- Carries the drive of a robot's last axis from a belt pulley to a mitre gear inside the wrist.
- Datum: the point where the two gears' axes cross; distances run along the shaft toward the belt.
- Mitre gear: bore 10, back of its hub at 30, M4 set screw at 25.5. The shaft must end at least 12 short of the datum.
- Grease seal: 12 x 22 x 5, from 36 to 41.
- Ball bearings 10 x 19 x 5, from 53 to 58 and from 109 to 114.
- Pulley: bore 10, from 114 to 134, M4 set screw at 128.
- Peak torque 1.7 N m, up to 4,600 rpm. The teeth push sideways with 137 N at 13 from the datum.
- Grease on the gear's side, dry on the belt's side. Yearly need: 60.

The seal is the hard part. At 4,600 rpm its lip rubs on the 12 mm track at 2.9 m/s, which would groove soft steel. The shaft is C45, and the track is induction hardened and ground, in one holding with the bearings' seat so that both run true.

The 12 mm track also makes two shoulders: the mitre gear's hub stops on one at 30, the inner bearing on the other at 53. Both bearings come on from the belt end, which is 9.98 mm, and press only on the 10.004 mm seat.

The gear hangs out past its bearing. At 53 the 137 N makes 5.5 N m, or 56 MPa in 10 mm of steel, and torsion adds 9 MPa. Flats under both set screws stop slip, and a screw's burr can't jam the bore. The shaft is 119 mm long and is turned against a centre.

CAD program (build123d, mm):

```python
"""Cross shaft, along z. z = 0 is the brief's datum and the belt lies toward -z, so the brief's distances are negative here, also in the names that end in _Y. Only the names that begin with MITRE_ are positive, and get their minus where they are used."""

from build123d import *

FINE_FIT = 0.004
MITRE_BACK = 30
MITRE_SEAT = 15
J6_BELT_Y = -128


def front(x, y=0, z=0, way=1):
    """A plane across x that looks forward and is drawn on in (y, z); way = -1 looks back, in (y, -z)."""
    return Plane((x, y, z), (0, 1, 0), (way, 0, 0))


def patch(x0, x1, y0, y1, r=0, plane=Plane.XY):
    """A rectangle between limits, with round corners."""
    with BuildSketch(plane) as sketch:
        with Locations(((x0 + x1) / 2, (y0 + y1) / 2)):
            RectangleRounded(abs(x1 - x0), abs(y1 - y0), r) if r else Rectangle(abs(x1 - x0), abs(y1 - y0))
    return sketch.sketch


def figure(points, plane=Plane.XY, r=0):
    """A polygon, with round corners."""
    turn = sum(a[0] * b[1] - a[1] * b[0] for a, b in zip(points, points[1:] + points[:1]))
    with BuildSketch(plane) as sketch:
        Polygon(*(points if turn > 0 else points[::-1]), align=None)
        if r:
            fillet(sketch.vertices(), r)
    return sketch.sketch


def spin(profile, plane=Plane.XY, mode=Mode.ADD):
    """Revolves a section of (diameter, z) about the plane's normal."""
    section_plane = Plane(plane.origin, plane.x_dir, -plane.y_dir)
    revolve(figure([(d / 2, z) for d, z in profile], section_plane), Axis(plane.origin, plane.z_dir), mode=mode)


SLEEVE_END = -114
SLEEVE_SEAL = (12, 22, 5)
INNER_BEARING_Y = -58
CROSS_SHAFT_END, MITRE_SHAFT_END = J6_BELT_Y - 6, MITRE_BACK - MITRE_SEAT
CROSS_SHAFT = [(0, CROSS_SHAFT_END + 2.5), (2.9, CROSS_SHAFT_END), (9, CROSS_SHAFT_END), (9.98, CROSS_SHAFT_END + 0.5), (9.98, SLEEVE_END - 1), (10 + FINE_FIT, SLEEVE_END), (10 + FINE_FIT, INNER_BEARING_Y + 5),
               (SLEEVE_SEAL[0], INNER_BEARING_Y + 5), (SLEEVE_SEAL[0], -MITRE_BACK - 1), (SLEEVE_SEAL[0] - 0.6, -MITRE_BACK), (9.98, -MITRE_BACK), (9.98, -MITRE_SHAFT_END - 0.5), (9, -MITRE_SHAFT_END), (0, -MITRE_SHAFT_END)]
CROSS_SHAFT_FLATS = (-MITRE_BACK + 4.5, J6_BELT_Y)


def shaft_flats():
    """For the set screws of gear and pulley."""
    return [patch(-9, 9, z - 3, z + 3, plane=front(4.5)) for z in CROSS_SHAFT_FLATS]


flats = shaft_flats()
with BuildPart() as shaft:
    spin(CROSS_SHAFT)
    for flat in flats:
        extrude(flat, 2, mode=Mode.SUBTRACT)

result = shaft.part
```
